Two of these plates carry the hatch lid of a submersible; four a year. Sizes in mm from the hinge axis, x forward, z up.
- Each fixes to an upright tube of 330 radius, centred at x = 430. Its inner face lies 101.2 from the centreline.
- A sealing ring of 340 radius rests on the tube, its underside at z = -2.6.
- The hinge pin runs in a bush 25.4 outside and 12.7 long.
- A fixed 19 mm bar, which takes 3.1 kN from the lid's spring, joins both plates at x = 72, z = -69.
- The lid must stop at 100° open. A 19 mm cross bar on it then lies at x = -59, z = -81.
- Someone may lean on the open lid with 500 N, 760 from the axis.
- The lid weighs about 70 kg; at 100° its centre of mass lies about 150 behind the axis.
- An M12 plunger at x = -58, z = 15.5 holds the lid open.
- A fairing passes below: stay above z = -115.

Everything lies in one plane, so one 12.7 mm S355 plate can do all the jobs, and its thickness matches the bush. It is laser-cut and tumbled, since hands come near it.

The stop is simply an edge. A horn reaches 112 mm from the axis, and its flank is tangent to the lid's bar at 100°. The bar touches 12 mm inside the tip. Leaning on the lid makes 500 × 0.76 = 380 N m, and the lid's own weight adds 70 × 9.81 × 0.15 = 103 N m: together 4.8 kN at the bar for the pair. The web below the horn stays solid down to z = -108, which gives 105 mm of weld on the tube. There each plate sees about 300 N m, or 13 MPa.

A 40 mm radius surrounds the hinge bore, and a 15 mm lobe carries the M12 thread. Both plates are the same piece, though only one gets the plunger. The hinge bores are cut to 24.8 mm and reamed in line to 25.4 after welding; the program shows them finished.

The part in CadQuery (millimetres):

```python
"""Hinge lug. Its horn stops the lid's cross bar at the open end, and its lobe carries the plunger that then holds the lid.

Drawn from the boat's origin: the hinge axis lies at x = -150, z = 850, and z runs along the sketch's Y.
"""

from math import atan2, cos, degrees, radians, sin, sqrt
import cadquery as cq

T19 = 19.05
T13 = 12.7
ROD_D = 19.05
WELD_GAP = 0.1
TRUNK_X = 280
TRUNK_R = 330
SILL_Z = 865  # sealing face
FACING = 1.5
RING_T = T19 - FACING
COAMING_R = 340
HINGE_X, HINGE_Z, HINGE_EYE_R, HATCH_OPEN = -150, 850, 40, 100
HINGE_LUG_Y = 101.2
SPRING_WIRE = 14.287
SPRING_R = 52.5
HINGE_BORE = 25.4
STAY_R = 60
STAY_ANGLE = 165
STAY_LOBE_R = 15
BAR_REACH = 72  # from the hinge axis, along each leg of the lid's spring
BAR_OFFSET = SPRING_R + (SPRING_WIRE + ROD_D) / 2
FIXED_BAR = (HINGE_X + BAR_REACH, HINGE_Z - BAR_OFFSET)
LOCK_THREAD = 12


def polar(r, angle, centre=(0, 0)):
    return centre[0] + r * cos(radians(angle)), centre[1] + r * sin(radians(angle))


STAY = polar(STAY_R, STAY_ANGLE, (HINGE_X, HINGE_Z))

hinge, wall = (HINGE_X, HINGE_Z), TRUNK_X - sqrt(TRUNK_R**2 - HINGE_LUG_Y**2)
angle = degrees(atan2(BAR_REACH, -BAR_OFFSET)) + HATCH_OPEN
root, horn = (polar(ROD_D / 2, angle + 90, polar(r, angle, hinge)) for r in (20, 112))
under = SILL_Z - RING_T - WELD_GAP

eye = cq.Workplane("XY").moveTo(*hinge).circle(HINGE_EYE_R).extrude(T13)
lobe = (
    cq.Workplane("XY")
    .pushPoints([polar(STAY_R / 2, STAY_ANGLE, hinge)])
    .slot2D(STAY_R + 2 * STAY_LOBE_R, 2 * STAY_LOBE_R, STAY_ANGLE)
    .extrude(T13)
)
plate = (
    cq.Workplane("XY")
    .polyline([(wall, 742), (wall, under), (TRUNK_X - COAMING_R, under), polar(HINGE_EYE_R, 60, hinge), root, horn, (horn[0] + 25, 742)])
    .close()
    .extrude(T13)
    .union(eye)
    .union(lobe)
    .moveTo(*hinge).circle(HINGE_BORE / 2)
    .moveTo(*STAY).circle(LOCK_THREAD / 2)
    .moveTo(*FIXED_BAR).circle(ROD_D / 2 + WELD_GAP)
    .cutBlind(T13)
)

result = plate
```
